Rear cover for a robot joint's drive electronics, 1,500 a year. Datum: the motor case's rear face. Positions are seen from the rear, from the axis, in mm.

- It stands on a plate, 66.9 across, at +1.5. M2.5 threads in the case on 62, at 9.5° and every 90°. The driver board is notched there, 8 wide, in to 56.4 diameter.
- On the plate stand a rim with the encoder board, 57 across; four screw heads, 4.5 across and 2.5 high, on 62 at 27.5° and every 90°; and a dowel, 2.5 across and 0.5 high, on 62 at 18.5°. The motor's leads rise past the boards between −37° and −10°, out to 66.5 diameter.
- Driver's top at +8.2; tallest part inside +12.65.
- Six hot transistors, tops at +9.2, in a row 15.5 out at −20°. A soft pad 6×25×2 on them wants pressing to 1.6.
- Two power plugs, each 10.2 radially by 5.2, 7.8 apart, 18.4 out at 228°. They reach +18.5 and must stand at least 3 proud.
- CAN sockets 4.25×7 at (−21.5, 0.4) and (−14.8, 0.4); battery socket 2.9×4 at (−20.6, 8.3); programming socket 2.9×5, 22.3 out at 97.5°; lamp at (−5.5, 16.5).
- A 15 bore cable tube ends at +10.5.

Outside at most 78. It is the visible end.

The tallest part ends at +12.65, so I put the floor at +13 and make it 1.5 mm thick. The rear face is then at +14.5 and the power plugs stand 4 mm proud.

I turn the cover from 6061 as a cup, 70 mm outside with a 1.5 mm wall, and mill the room inside. Four ribs, 6 mm wide, stay for the screws and pass through the board's notches. They bear on the plate while the rim stays 0.1 mm clear of the case, so the screws clamp on the ribs and the thin rim carries nothing. The heads are countersunk.

A pedestal grows from the floor towards the transistors. Its shallow nest holds the pad at +10.8, which presses it to 1.6 mm and leads the heat into the cover.

CAN and battery sockets share one L-shaped window, since walls between them would be slivers. The cable opening is 16.4 mm. Tumbling and clear anodising give the visible finish.

The model, in build123d:

```python
"""Rear cover. z runs to the rear; the brief's datum, the motor case's rear face, is at z = 53."""

from math import cos, radians, sin
from build123d import *

BODY_D = 70
COVER_Z = 53
REAR_Z = 67.5
RIM = 0.5  # chamfer of the outer rims
LEAD = 0.3  # chamfer of the rim's bore and of the cable opening
BREAK = 0.2  # chamfer of small edges
CLEAR = {2: 2.2, 2.5: 2.7, 3: 3.4}
REAR_PCD = 62
COVER_ANGLE = 9.5
COVER_ANGLES = [COVER_ANGLE + 90 * k for k in range(4)]
PLATE_FLANGE_Z = 54.5
ENCODER_Z = 55.6
ENCODER_THICK = 1
SPACER_LONG = 3
DRIVER_THICK = 1.6
DRIVER_Z = ENCODER_Z + ENCODER_THICK + SPACER_LONG
DRIVER_TOP_Z = DRIVER_Z + DRIVER_THICK
BOARD_TURN = -20  # the driver board's x axis runs through the middle of the transistors' row; of the places below, only FET_X is in its frame
FET_HIGH = 1
FET_X = 15.5
PAD_WIDE, PAD_LONG, PAD_THICK, PAD_SQUEEZE, PAD_ROUND = 6, 25, 2, 0.4, 1
COVER_WALL, OPENING_D = 1.5, 16.4
COVER_BORE, COVER_FLOOR_Z = BODY_D - 2 * COVER_WALL, REAR_Z - COVER_WALL
COVER_RIM_Z = COVER_Z + 0.1  # the rim stands clear at the seam, and the ribs bear on the rear plate
RIB_WIDE, RIB_D, RIB_Z, RIB_ROUND = 6, 57.6, PLATE_FLANGE_Z, 3.5
NEST_Z, NEST_PLAY = DRIVER_TOP_Z + FET_HIGH + PAD_THICK - PAD_SQUEEZE, 0.15  # the thermal pad's seat
PEDESTAL_Z, PEDESTAL_MARGIN = NEST_Z - 0.6, 1
COVER_SCREW_HEAD = 4.7
COVER_SCREW_SUNK = 0.15
WINDOW_ROUND = 1.2
LAMP_D, LAMP_AT = 2, (-5.5, 16.5)
POWER_RADIUS = 18.4
POWER_ANGLE = 228
POWER_WINDOW = (11.4, 14)
SERVICE_RADIUS, SERVICE_ANGLE, SERVICE_WINDOW = 22.3, 97.5, (5, 7)
BUS_WINDOW = [(-24.6, -4), (-11.4, -4), (-11.4, 4.8), (-17.4, 4.8), (-16.5, 11.1), (-23.4, 12.1), (-24.6, 4.8)]
COVER_OUTSIDE = [(BODY_D, COVER_RIM_Z, BREAK), (BODY_D, REAR_Z, RIM)]
COVER_INSIDE = [(COVER_BORE, COVER_RIM_Z, LEAD), (COVER_BORE, RIB_Z), (RIB_D, RIB_Z), (RIB_D, PEDESTAL_Z), (OPENING_D, PEDESTAL_Z), (OPENING_D, REAR_Z, LEAD)]


def polar(pcd, angle):
    return pcd / 2 * cos(radians(angle)), pcd / 2 * sin(radians(angle))


def circle_of(pcd, angles, z=0, down=False):
    """Places on a bolt circle; down turns them to face the motor case."""
    return [Location((*polar(pcd, a), z), (180 * down, 0, 0)) for a in angles]


def chamfered(outline):
    """A closed outline as (radius, z) corners, with its chamfers cut."""
    corners = [Vector(p[0] / 2, p[1]) for p in outline]
    points = []
    for k, corner in enumerate(corners):
        if len(outline[k]) > 2:
            points += [corner + (other - corner).normalized() * outline[k][2] for other in (corners[k - 1], corners[(k + 1) % len(corners)])]
        else:
            points.append(corner)
    return [(p.X, p.Y) for p in points]


def half_section(outside, inside):
    """The sketch that a turned piece is revolved from."""
    with BuildSketch(Plane.XZ) as sketch:
        with BuildLine():
            Polyline(chamfered(outside + inside[::-1]), close=True)
        make_face()
    return sketch.sketch


POWER_PORT = Rot(Z=POWER_ANGLE) * Pos(POWER_RADIUS, 0)
SERVICE_PORT = Rot(Z=SERVICE_ANGLE) * Pos(SERVICE_RADIUS, 0)
BOARD = Rot(Z=BOARD_TURN)


def cover_windows():
    with BuildSketch() as windows:
        Polygon(*BUS_WINDOW, align=None)
        fillet(windows.vertices(), WINDOW_ROUND)
        with Locations(POWER_PORT):
            RectangleRounded(*POWER_WINDOW, WINDOW_ROUND)
        with Locations(SERVICE_PORT):
            RectangleRounded(*SERVICE_WINDOW, WINDOW_ROUND)
    return windows.sketch


def ribbed_room(d, rib_d, wide, angle, radius):
    """A round room with four ribs on its wall."""
    with BuildSketch() as room:
        Circle(d / 2)
        with PolarLocations(rib_d / 2, len(COVER_ANGLES), angle):
            Rectangle(BODY_D / 2, wide, align=(Align.MIN, Align.CENTER), mode=Mode.SUBTRACT)
        fillet(room.vertices().filter_by(lambda v: Vector(v).length > d / 2 - 0.1 and abs(v.Y) > 0.1), radius)
    return room.sketch


def cover_room():
    """The room in the cover, between the four ribs that the screws run in."""
    return ribbed_room(COVER_BORE, RIB_D, RIB_WIDE, COVER_ANGLE, RIB_ROUND)


def round_the_pad(margin):
    with BuildSketch() as outline:
        with Locations(BOARD * Pos(FET_X, 0)):
            RectangleRounded(PAD_WIDE + 2 * margin, PAD_LONG + 2 * margin, PAD_ROUND + margin)
    return outline.sketch


def cover_floor():
    """The deepest part of the room; it leaves the pad's pedestal standing."""
    with BuildSketch() as floor:
        add(cover_room())
        add(round_the_pad(PEDESTAL_MARGIN), mode=Mode.SUBTRACT)
    return floor.sketch


with BuildPart() as cover:
    revolve(half_section(COVER_OUTSIDE, COVER_INSIDE), Axis.Z)
    with BuildSketch(Plane.XY.offset(RIB_Z)):
        add(cover_room())
    extrude(amount=PEDESTAL_Z - RIB_Z, mode=Mode.SUBTRACT)
    with BuildSketch(Plane.XY.offset(PEDESTAL_Z)):
        add(cover_floor())
    extrude(amount=COVER_FLOOR_Z - PEDESTAL_Z, mode=Mode.SUBTRACT)
    with BuildSketch(Plane.XY.offset(PEDESTAL_Z)):
        add(round_the_pad(NEST_PLAY))
    extrude(amount=NEST_Z - PEDESTAL_Z, mode=Mode.SUBTRACT)
    with BuildSketch(Plane.XY.offset(COVER_FLOOR_Z)):
        add(cover_windows())
        with Locations(LAMP_AT):
            Circle(LAMP_D / 2)
    extrude(amount=COVER_WALL, mode=Mode.SUBTRACT)
    chamfer(cover.edges(Select.LAST).filter_by_position(Axis.Z, REAR_Z, REAR_Z), BREAK)
    with Locations(circle_of(REAR_PCD, COVER_ANGLES, REAR_Z)):
        CounterSinkHole(CLEAR[2.5] / 2, COVER_SCREW_HEAD / 2 + COVER_SCREW_SUNK, counter_sink_angle=90)

result = cover.part
```
